Fifty times a year, a made-to-measure standing wheelchair needs a support for the left half of its user's upper back, to carry pads and take 250 N rearward. Taking the spine's centre plane, shoulder level and the front of the cross bars as zero, two bars 30 × 6 mm and 106 mm long on this side lie 98 mm above and below, with M4 screws at 52 and 98 mm; a shoulder beam 44 mm high crosses at zero, its rear face 15 mm back out to 110 mm, 9 mm back from 146 to 166 mm and 20 mm back at its end, with M4 screws at 56 and 90 mm. The beam ends in an upright shoulder pivot, 28 mm across and 68 mm tall, at 200 mm out and 8 mm back; a 50 mm chest belt, screwed at 170 mm to the beam's front, which is 8 mm forward there, leaves the beam at 186 mm, and a 6 mm cable must pass from the spine to the arm.

A shape that follows one person's back is worth no mould at all, so this is printed in PA12 and painted. It covers about 161 × 338 mm, with a gently hollow front of 830 mm radius.

The shell is 2.5 mm thick with 2 mm ribs inside. Five 16 mm holes under the pad let the powder out of the cells. Where load enters, it is solid: six 14 mm columns hold heat-set M4 inserts, two for the beam and four for the bars, and the outer edge at beam height is filled.

The bars and the beam drop into pockets from the front. A raised cover closes over the beam's outer part at the rear as far as 166 mm out; from there the beam runs out through it to the pivot. The outer edge stays 20 mm from the shoulder pivot's axis, which leaves 6 mm free, and the belt gets an open slot. The program's 38 mm cut round the pivot meets no material in this shape; it keeps 5 mm free if the edge is moved outward. A 9 mm groove takes the cable, which can be laid in from the front.

CAD program (build123d, mm):

```python
"""Left back shell. x (u) runs outward from the spine's centre plane, y (v) up from shoulder level and z (w) forward from the cross bars' front."""

import math
from collections import namedtuple
from functools import cache
from build123d import *

BACK_FROM_WAIST = (55, 171)  # middle of the back shells' front, level with the shoulders
SHOULDER_W, SHOULDER_Y = -8, 200
UP, DOWN = (0, 0, 1), (0, 0, -1)


def spans(corners):
    """The straights and arcs (start, middle, end) of a closed outline through corners (u, v, radius)."""
    points = [Vector(c[0], c[1]) for c in corners]
    count = len(points)
    sides = [points[(k + 1) % count] - points[k] for k in range(count)]
    turns = [math.radians(sides[k - 1].get_angle(sides[k])) for k in range(count)]
    backs = [(c[2] if len(c) > 2 else 0) * math.tan(t / 2) for c, t in zip(corners, turns)]
    room = [min(1, 0.97 * sides[k].length / max(backs[k] + backs[(k + 1) % count], 1e-9)) for k in range(count)]
    backs = [b * min(room[k - 1], room[k]) for k, b in enumerate(backs)]
    out = []
    for k, p in enumerate(points):
        before, after = sides[k - 1].normalized(), sides[k].normalized()
        if backs[k] > 1e-6:
            out.append((p - before * backs[k], p + (after - before).normalized() * backs[k] * math.tan(turns[k] / 4), p + after * backs[k]))
        a, b = p + after * backs[k], p + sides[k] - after * backs[(k + 1) % count]
        out.append((a, None, b))
    return out


def edges_of(corners):
    return [Edge.make_three_point_arc(a, m, b) if m else Edge.make_line(a, b) for a, m, b in spans(corners)]


def outline(corners):
    """The flat face, looking up, inside an outline with rounded corners."""
    face = Face(Wire(edges_of(corners)))
    return face if face.normal_at().Z > 0 else -face


def inset(corners, by, least=5):
    """An anticlockwise outline with each side moved inward; by is one size, or one for each side."""
    count = len(corners)
    by = by if isinstance(by, (list, tuple)) else [by] * count
    ways = [(Vector(*corners[(k + 1) % count][:2]) - Vector(*corners[k][:2])).normalized() for k in range(count)]
    out = []
    for k, c in enumerate(corners):
        a, b = ways[k - 1], ways[k]
        move = (b * by[k - 1] - a * by[k]) / a.cross(b).Z
        out.append((c[0] + move.X, c[1] + move.Y, max(c[2] - (by[k - 1] + by[k]) / 2, min(least, c[2]))))
    return out


def on(height):
    """Lays an outline on the surface z = height(u, v), or on a level."""
    return lambda u, v: Vector(u, v, height(u, v) if callable(height) else height)


def skin(layers, wall=0.0):
    """A solid ruled through layers (anticlockwise outline, surface) from below upward, closed by the first and last surface.
    With wall, it is the room inside a skin of that thickness."""
    step, fine, margin = 1e-3, 6, 12
    paths = [edges_of(corners) for corners, _ in layers]

    def lift(k, span, t):
        p = paths[k][span].position_at(t)
        return layers[k][1](p.X, p.Y)

    def cap_normal(k, u, v):
        place = layers[k][1]
        return (place(u + step, v) - place(u, v)).cross(place(u, v + step) - place(u, v)).normalized() * (1 if k else -1)

    def point(k, span, t):
        here = lift(k, span, t)
        if not wall:
            return here
        way, flat = lift(k, span, t + step) - here, paths[k][span].position_at(t)
        below = way.cross(here - lift(k - 1, span, t)).normalized() if k else cap_normal(k, flat.X, flat.Y)
        above = way.cross(lift(k + 1, span, t) - here).normalized() if k + 1 < len(layers) else cap_normal(k, flat.X, flat.Y)
        return here - (below + above) * (wall / (1 + below.dot(above)))

    def ring(k):
        rows = [[point(k, span, i / fine) for i in range(fine)] for span in range(len(paths[k]))]
        return [row + [rows[(span + 1) % len(rows)][0]] for span, row in enumerate(rows)]

    def curve(row):
        return Edge.make_spline(row, parameters=list(range(fine + 1)))

    rows = [ring(k) for k in range(len(layers))]
    rims, faces = [[curve(row) for row in layer] for layer in rows], []
    for k in (0, len(layers) - 1):
        us, vs = [c[0] for c in layers[k][0]], [c[1] for c in layers[k][0]]
        grid = [[(min(us) - margin + (max(us) - min(us) + 2 * margin) * i / 12, min(vs) - margin + (max(vs) - min(vs) + 2 * margin) * j / 12) for j in range(13)] for i in range(13)]
        sheet = Face.make_surface_from_array_of_points([[layers[k][1](u, v) - cap_normal(k, u, v) * wall for u, v in row] for row in grid], tol=0.005)
        plan = Face(Wire([curve([Vector(p.X, p.Y, -600) for p in row]) for row in rows[k]]))
        cap = sheet.intersect(Solid.extrude(plan, (0, 0, 1200))).faces()[0]
        faces.append(cap)
        for span, row in enumerate(rows[k]):
            edge = min(cap.edges(), key=lambda e: (e.position_at(0.5) - row[fine // 2]).length)
            rims[k][span] = edge
    for low, high in zip(rims, rims[1:]):
        for a, b in zip(low, high):
            if (a.position_at(1) - a.position_at(0)).dot(b.position_at(1) - b.position_at(0)) < 0:
                b = b.reversed()
            faces.append(Face.make_surface_from_curves(a, b))
    return Solid(Shell(faces)).fix()


def block(x0, x1, y0, y1, z0, z1):
    x, y, z = sorted((x0, x1)), sorted((y0, y1)), sorted((z0, z1))
    return Solid.make_box(x[1] - x[0], y[1] - y[0], z[1] - z[0], Plane((x[0], y[0], z[0])))


def rod(start, way, d, length):
    return Solid.make_cylinder(d / 2, length, Plane(Vector(start), z_dir=Vector(way)))


def prism(corners, start, end, plane=Plane.XY):
    """An outline drawn on a plane and extruded from start to end along its normal."""
    return Solid.extrude(plane.offset(start) * outline(corners), plane.z_dir * (end - start))


def groove(route, width):
    """The cuts that let a cable along route be laid in from +z."""
    cuts = []
    for a, b in zip(map(Vector, route), map(Vector, route[1:])):
        run, r = Vector(b.X - a.X, b.Y - a.Y), width / 2
        side = Plane((a.X, a.Y, 0), x_dir=run, z_dir=(run.Y, -run.X, 0))
        cuts.append(prism([(-r, a.Z - r - 1), (run.length + r, b.Z - r - 1), (run.length + r, 90), (-r, 90)], -r, r, side))
    return cuts


def cut(*tools):
    if tools:
        add(tools, mode=Mode.SUBTRACT)


SHELL_INSERT = (5, 10)


def ring(outer, bore, length):
    with BuildPart() as piece:
        with BuildSketch():
            Circle(outer / 2)
            Circle(bore / 2, mode=Mode.SUBTRACT)
        extrude(amount=length)
    return piece.part


BAR_H, BAR_T = 30, 6  # height and thickness of the cross bars, whose seats are called rib seats below
SPINE_PITCH = 49
BACK_STATIONS = [BACK_FROM_WAIST[1] + SPINE_PITCH * k for k in range(-2, 4)]
YOKE_H = 44  # height of the shoulder beam, here called the yoke
RIB_L = 212
RIB_SCREWS = (52, 98)
WEBBING_W = 50
CHEST_SCREW = 170
YOKE_REAR = -15
YOKE_WING_REAR = -9
YOKE_BAND_W = 8
YOKE_SEATS = [(u, 0, YOKE_REAR) for u in (56, 90)]  # where the shell is screwed on: u, and w of the yoke's front and rear
Dish = namedtuple("Dish", "corners bevels front back rim pad")
SHELL_WALL = 2.5
SHELL_RIB = 2
POWDER_HOLE = 16
UPPER_BACK = Dish([(34, -140, 5), (170, -140, 24), (197, 105, 500), (189, 174, 45), (115, 193, 400), (34, 198, 5)], [27, 14, 15, 20, 20, 12], (0, 0, 830), (-35, 30, 640, 40, 2400), 5, 8)
CABLE_WAY = 9
BACK_CABLE = [(21, -72, -15), (70, -70, -12), (150, -46, 3), (184, -46, 3)]
YOKE_COVER = [(133, -30, 8), (176, -50, 6), (183, 50, 6), (133, 30, 8)]
Band = namedtuple("Band", "screw foot widest reach bend width lap clamp tilt", defaults=(None, 0))
BAND_TAB = 15
CHEST_BAND = Band(CHEST_SCREW, 186, 191, 319, 150, WEBBING_W, 220, 5)


def front_of(shell):
    u0, w0, r = shell.front
    return lambda u, v: w0 + r - math.sqrt(r * r - (u - u0) ** 2)


def back_of(shell):
    depth, u0, across, v0, along = shell.back
    return lambda u, v: depth + (u - u0) ** 2 / across + (v - v0) ** 2 / along


def dished(shell, solid=()):
    """A bevelled shell with a closed face under its pad, hollow but for its ribs and what is listed as solid."""
    front = front_of(shell)
    layers = [(inset(shell.corners, shell.bevels), on(back_of(shell))), (shell.corners, on(lambda u, v: front(u, v) - shell.rim)), (shell.corners, on(front))]
    us, vs = [c[0] for c in shell.corners], [c[1] for c in shell.corners]
    count, wide = round((max(vs) - min(vs)) / 55), max(us) - min(us) > 120
    rows = [min(vs) + (max(vs) - min(vs)) * k / count for k in range(1, count)]
    keel = min(us) + 43 if wide else (min(us) + max(us)) / 2
    ribs = [block(-250, 250, v - SHELL_RIB / 2, v + SHELL_RIB / 2, -90, 90) for v in rows] + [block(keel - SHELL_RIB / 2, keel + SHELL_RIB / 2, -600, 600, -90, 90)] * wide
    with BuildPart() as room:
        add(skin(layers, SHELL_WALL))
        cut(ribs[0].fuse(*ribs[1:], *solid))
    with BuildPart() as piece:
        add(skin(layers))
        cut(room.part)
        cut(*[rod((keel, v, front(keel, v) - 6), UP, POWDER_HOLE, 12) for v in rows])  # each opens the cells round it
    return piece.part


def boss(u, v, size=14):
    return rod((u, v, -90), UP, size, 180)


def insert_hole(u, v, w, size=SHELL_INSERT):
    return rod((u, v, w + 1), DOWN, size[0], size[1] + 1)


def rib_seat(v, reach, rear, height=BAR_H):
    return block(-reach - 0.5, reach + 0.5, v - height / 2 - 0.3, v + height / 2 + 0.3, rear, 90)


def rib_seats(heights):
    return [rib_seat(v, RIB_L / 2, -BAR_T) for v in heights] + [insert_hole(u, v, -BAR_T) for v in heights for u in RIB_SCREWS]


def yoke_seat(v, rear, seats):
    """The room for the yoke, whose rear runs through these (u, w)."""
    room = prism([*rear, (rear[-1][0], 60), (rear[0][0], 60)], -v - YOKE_H / 2 - 0.3, -v + YOKE_H / 2 + 0.3, Plane.XZ)
    return [room, *[insert_hole(u, v, w) for u, _, w in seats]]


def band_seat(band, side):
    return block(side * (band.screw - BAND_TAB - 1), side * (band.foot + 12), -band.width / 2 - 1, band.width / 2 + 1, -0.3, 60)


BACK_RIBS_V = [BACK_STATIONS[k] - BACK_FROM_WAIST[1] for k in (0, 4)]


@cache
def make_left_back_shell():
    back = back_of(UPPER_BACK)
    with BuildPart() as shell:
        add(dished(UPPER_BACK, [block(126, 200, -56, 56, -90, 90), *[boss(u, 0) for u, _, _ in YOKE_SEATS], *[boss(u, v) for v in BACK_RIBS_V for u in RIB_SCREWS]]))
        add(skin([(inset(YOKE_COVER, 6, 3), on(lambda u, v: back(u, v) - 6)), (YOKE_COVER, on(lambda u, v: back(u, v) + 1)), (inset(YOKE_COVER, 1), on(lambda u, v: back(u, v) + 14))]))
        cut(*yoke_seat(0, [(0, YOKE_REAR), (112, YOKE_REAR), (146, YOKE_WING_REAR - 0.5), (164, YOKE_WING_REAR - 0.5), (186, -22), (230, -22)], YOKE_SEATS), *rib_seats(BACK_RIBS_V))
        cut(rod((SHOULDER_Y, -40, SHOULDER_W), (0, 1, 0), 38, 80), band_seat(CHEST_BAND, 1).moved(Pos(0, 0, YOKE_BAND_W)), *groove(BACK_CABLE, CABLE_WAY))
    return shell.part


def point(place, at=(0, 0, 0)):
    return list((place * Pos(*at)).position)


result = make_left_back_shell()
```
